We need the lower part of a helmet's lining, the piece between the steel and the sides and back of the head. Measure y back from the middle of the head oval and z up.

The steel's inner wall is an upright oval, 218 mm long and 198 mm wide. Its lower edge runs straight from z = 1 at y = −70 to z = 23 at the nape. Its face opening climbs from there through y = −79, z = 67, then y = −83, z = 118 and y = −93.5, z = 152.5. The lining is stitched to the steel 8 mm inside both edges, and should cover the steel right up to them.

Above, it is sewn to a headband along a plane that passes z = 115 at y = 0 and falls 15 degrees towards the back. A 3.5 mm chin-strap rivet passes through on each side at y = −34, z = 106.

The head is up to 200 x 180 mm. Expect sweat. 600 a year.

Between a 218 x 198 mm wall and a 200 x 180 mm head there are 9 mm on each side. Quilted linen 4 mm thick uses less than half of that and leaves 210 x 190 mm, so the largest head still goes in without jamming.

The wall is an upright oval cylinder, so the band unrolls flat. I laser-cut it as one piece that runs from cheek to cheek round the nape, with no seam against the head. Its lower and front edges follow the steel exactly, which puts cloth behind every stitch along them and lines the steel right up to its rim. The top edge ends on the 15 degree plane of the headband seam, and the band is about 63 mm high at the nape.

The model shows the band as sewn. A blank cut to those edges would lose 10 mm in the headband seam, which leaves about 53 mm at the nape, and its bare linen would fray. So I cut the blank with 10 mm of seam allowance along the whole top edge, and bind linen tape round the lower and front edges. The padding is trimmed out of the allowance, because turned down at full thickness it would make 8 mm of cloth in the 9 mm beside the head.

The two rivet holes are 4.2 mm for a 3.5 mm shank, because sewn cloth never lands exactly on the steel's holes.

The model, in FreeCAD:

```python
"""Liner band."""

import FreeCAD as App
import Part
from FreeCAD import Vector
from math import cos, radians, sin, tan

SKULL_T, LINER_T = 1.6, 4
LINER_X, LINER_Y = 190 / 2 + LINER_T, 210 / 2 + LINER_T
HALF_WIDTH, HALF_LENGTH = LINER_X + SKULL_T, LINER_Y + SKULL_T
SHOULDER, HEIGHT, CROWN_BACK = 139, 270, 36  # the dome starts at the shoulder and leans back to the crown
RIM_Z, RIM_SLOPE, CHEEK_Y = 9.5, tan(radians(7)), -70  # the lower edge climbs from the cheek to the nape
OPENING = [(-79, 67), (-83, 118.5), (-93.5, 152.5), (-116.5, 173)]  # y, z of the face opening's edge
TILT = 15  # headband and crown sit level on the head when the helmet is tipped so far forward
BAND_Z = 115
STRAP_AT = (-34, 106)
STRIP_HOLE = 4.2  # wide, since sewn cloth never lands exactly on the steel's holes
BAND_TOP = App.Placement(Vector(0, 0, BAND_Z), App.Rotation(Vector(1, 0, 0), -TILT))


def oval(y, z, a, b):
    """An oval, cut off flat on the +x side."""
    turns = [radians(angle) for angle in range(54, 307, 18)]
    points = [Vector(a * cos(t), y + b * sin(t), z) for t in turns]
    curve = Part.BSplineCurve()
    curve.interpolate(Points=points, Parameters=turns)
    return Part.Wire([curve.toShape(), Part.makeLine(points[-1], points[0])])


def dome():
    """The skull's form, at its outer face."""
    turns = [radians(7.4 * k) for k in range(13)]  # it closes in a flat 4 across, which is polished away
    rows = [(z, 0, 1) for z in range(SHOULDER - 150, SHOULDER, 15)]
    rows += [(SHOULDER + (HEIGHT - SHOULDER) * sin(t), CROWN_BACK * sin(t) ** 1.6, cos(t)) for t in turns]
    ovals = [oval(y, z, HALF_WIDTH * size, HALF_LENGTH * size) for z, y, size in rows]
    return Part.makeLoft(ovals, True, False, False, 8)


def skull_outline():
    """The skull's side view, drawn out across both halves."""
    corner, nape = ((y, RIM_Z + RIM_SLOPE * y) for y in (CHEEK_Y, 130))
    opening = Part.BSplineCurve()
    opening.interpolate([Vector(-120, y, z) for y, z in [corner] + OPENING])
    rest = [
        OPENING[-1],
        (OPENING[-1][0], HEIGHT + 20),
        (nape[0], HEIGHT + 20),
        nape,
        corner,
    ]
    lines = Part.makePolygon([Vector(-120, y, z) for y, z in rest])
    side_view = Part.Face(Part.Wire([opening.toShape()] + lines.Edges))
    body = side_view.extrude(Vector(240, 0, 0))
    cheek = min(body.Edges, key=lambda edge: edge.CenterOfMass.z)
    return body.makeFillet(5, [cheek])


def strap_seat():
    """The tangent plane where a ray from outside first meets the dome."""
    body = dome()
    ray = Part.makeLine(Vector(-120, *STRAP_AT), Vector(0, *STRAP_AT))
    point = min((v.Point for v in ray.common(body).Vertexes), key=lambda p: p.x)
    side = min(body.Faces, key=lambda face: face.CenterOfMass.x)
    return point, side.normalAt(*side.Surface.parameter(point))


def cloth(form, thickness=LINER_T):
    """The liner's sheet inside a form, cut back to the skull's edges."""
    outside = max(form.common(skull_outline()).Faces, key=lambda face: face.Area)
    return outside.makeOffsetShape(-thickness, 1e-5, fill=True)


def band_form():
    above = Part.makeBox(400, 400, 300, Vector(-200, -200, 0))
    above.Placement = BAND_TOP
    ellipse = Part.Ellipse(Vector(0, -LINER_Y, -10), Vector(LINER_X, 0, -10), Vector(0, 0, -10))
    return Part.Face(Part.Wire([ellipse.toShape()])).extrude(Vector(0, 0, HEIGHT)).cut(above)


seat, normal = strap_seat()
punch = Part.makeCylinder(STRIP_HOLE / 2, 20, seat - normal * 10, normal)
# As sewn: the blank has 10 mm more along the top, without padding, and tape round its other edges
band = cloth(band_form()).cut(punch).cut(punch.mirror(Vector(0, 0, 0), Vector(1, 0, 0)))

result = band
Part.show(result)
```
